The core of a power transformer stands on three steel soles, each 120 mm wide, lying across the core. Something has to fill the space between a sole and the core's stepped underside, and keep the two insulated, because the core may be earthed at one point only.

Datum: the sole's top face, on the core's centreline. The steel strips are stacked in packets. The middle 82 mm of the stack has its underside 8 mm up. The undersides then step up: out to 141 mm across at 18 mm, 195 at 33, 243 at 53, 285 at 78 and 320 at 108. Clamping frames stand 164 mm either side of the centreline.

The core weighs 4.4 t; on an uneven floor two soles may carry it all, so allow 22 kN. The pad is oven-dried, then lies in hot oil for life. 360 a year.

A flat block would touch only the middle packet and leave the others hanging by friction. So the pad has a seat for every packet: six levels, from 8 to 108 mm.

Each recess is 1 mm wider than its packet (83, 142, 196, 244 and 286 mm), so the stack drops in without jamming. The pad is 318 mm long, just inside the core's 320 mm and clear of the frames, and as wide as the sole.

Over 120 × 318 mm the load is 22 kN/38,160 mm² = 0.6 MPa, which laminated pressboard carries easily. It also insulates and can be dried and soaked in oil. The block is sawn to size and the steps are routed from the top down. All of them run straight through, so a plain cutter reaches everything.

The model, in build123d:

```python
"""Sole pad. A step block: each packet of the yoke stands on it."""

from build123d import *

PACKETS = [(340, 82), (320, 141), (290, 195), (250, 243), (200, 285), (140, 320)]  # strip width, stack across it
YOKE_H, CORE_T = PACKETS[0][0], PACKETS[-1][1]
SOLE_W = 120
SOLE_PAD_T = 8
PAD_STEPS = [(stack + 1, SOLE_PAD_T + (YOKE_H - width) / 2) for width, stack in PACKETS]  # a seat for each packet: across, and height
ON_BASE = (Align.CENTER, Align.CENTER, Align.MIN)

*steps, (_, height) = PAD_STEPS
with BuildPart() as part:
    Box(SOLE_W, CORE_T - 2, height, align=ON_BASE)
    for across, z in steps:
        with Locations((0, 0, z)):
            Box(SOLE_W, across, height, align=ON_BASE, mode=Mode.SUBTRACT)

result = part.part
```
